- Fills the slanting step between a robot's front and rear side covers, and holds a strip light there.
- Datum: middle of the step's width, 1 up from its lower end; y up along the step, z outward from its floor.
- Step: 188 long, 13 wide at the foot and 6.5 at the head.
- The step's floor is only the rear cover's front edge, 3 wide, along the outer side. This part's back is glued to it.
- Light board: 80 × 5 × 1, centred at y 74. Its lead leaves toward the robot at y 110 and is 1.6 thick.
- Lens: from y 28 to 140, as wide as the step and 6 high, standing on this part over the board. Its face should run on level into the part's ends.
- No load but wiping and the odd brush with a chair.
- Two a robot, 4,000 a year, one shape for both sides.

One moulding closes the step and carries the light. It is a tapered ABS strip, 186 mm long and 2 mm thick, on which board and lens are glued.

Below and above the lens the strip rises to 8 mm, level with a 6 mm lens on a 2 mm floor. The raised ends stop 0.4 mm short of the lens, so moulding tolerance does not push it up. Solid, they would be 8 mm thick and sink as they cool. They are hollowed from behind to walls of about 1.6 mm.

The 3.5 mm hole at y 110 lies under the board's lead. Everything is symmetrical about the long axis, so one mould serves both sides. All walls but that of the short cable hole are drafted outward from the back, where the mould parts. The gate is at the foot, the end nearest the floor.

The part in FreeCAD (millimetres):

```python
"""Light housing. Closes the step between the side covers; the lens lies between its two raised ends."""

import math
import FreeCAD as App
import Part
from FreeCAD import Vector

DRAFT = 0.012  # rise over run, 0.7 degrees
SEAM = 0.3
LIGHT_L = 186
LIGHT_FOOT_W = 13
LIGHT_HEAD_W = 6.5
LIGHT_LENS_SPAN, LIGHT_BOARD_AT = (28, 140), 74
LIGHT_PAD_X = 36


def both(half):
    """An outline from its right half."""
    return half + [(-p[0], *p[1:]) for p in reversed(half)]


def corners(points):
    """Each corner (u, v, radius) as its place, its radius and the ways to its two neighbours."""
    places = [Vector(p[0], p[1], 0) for p in points]
    for k, (p, here) in enumerate(zip(points, places)):
        yield here, p[2], (places[k - 1] - here).normalize(), (places[(k + 1) % len(places)] - here).normalize()


def outline(points, z):
    """A closed wire with rounded corners."""
    up = Vector(0, 0, z)
    turns = []
    for here, r, back, ahead in corners(points):
        half = back.getAngle(ahead) / 2
        reach, bulge = r / math.tan(half), r / math.sin(half) - r
        middle = (back + ahead).normalize()
        turns.append([here + back * reach + up, here + middle * bulge + up, here + ahead * reach + up])
    edges = []
    for turn, following in zip(turns, turns[1:] + turns[:1]):
        edges.append(Part.Arc(*turn).toShape())
        edges.append(Part.LineSegment(turn[-1], following[0]).toShape())
    return Part.Wire(edges)


def grown(points, by):
    """The convex, counterclockwise outline moved outward; radii follow."""
    out = []
    for here, r, back, ahead in corners(points):
        before, after = Vector(-back.y, back.x, 0), Vector(ahead.y, -ahead.x, 0)
        p = here + (before + after) * (by / (1 + before.dot(after)))
        out.append((p.x, p.y, max(r + by, 0.5)))
    return out


def drafted(points, start, end):
    """The outline at start, narrowing toward end by its draft."""
    wires = [outline(points, start), outline(grown(points, -DRAFT * abs(end - start)), end)]
    return Part.makeLoft(wires, True, True)


def eased(body, z, radius):
    """The body with the edges at a height rounded."""
    return body.makeFillet(radius, [e for e in body.Edges if abs(e.CenterOfMass.z - z) < 0.01])


def light_width(along):
    return LIGHT_FOOT_W + (LIGHT_HEAD_W - LIGHT_FOOT_W) * along / LIGHT_L


def light_strip(start, end, radius=1):
    return both([(light_width(start) / 2, start, radius), (light_width(end) / 2, end, radius)])


def light_pads(radius=1):
    return [light_strip(0.3, LIGHT_LENS_SPAN[0] - SEAM, radius), light_strip(LIGHT_LENS_SPAN[1] + SEAM, LIGHT_L - 0.3, radius)]


housing = drafted(light_strip(0, LIGHT_L), 0, 2)
housing = housing.fuse([drafted(grown(pad, -0.1), 1, 8) for pad in light_pads()]).removeSplitter()
housing = housing.cut([eased(drafted(grown(pad, -1.7), 0, 6.4), 6.4, 0.8) for pad in light_pads(2.6)])
housing = housing.cut(Part.makeCylinder(3.5 / 2, 2, Vector(0, LIGHT_BOARD_AT + LIGHT_PAD_X, 0)))  # cable

result = housing.removeSplitter()
Part.show(result)
```
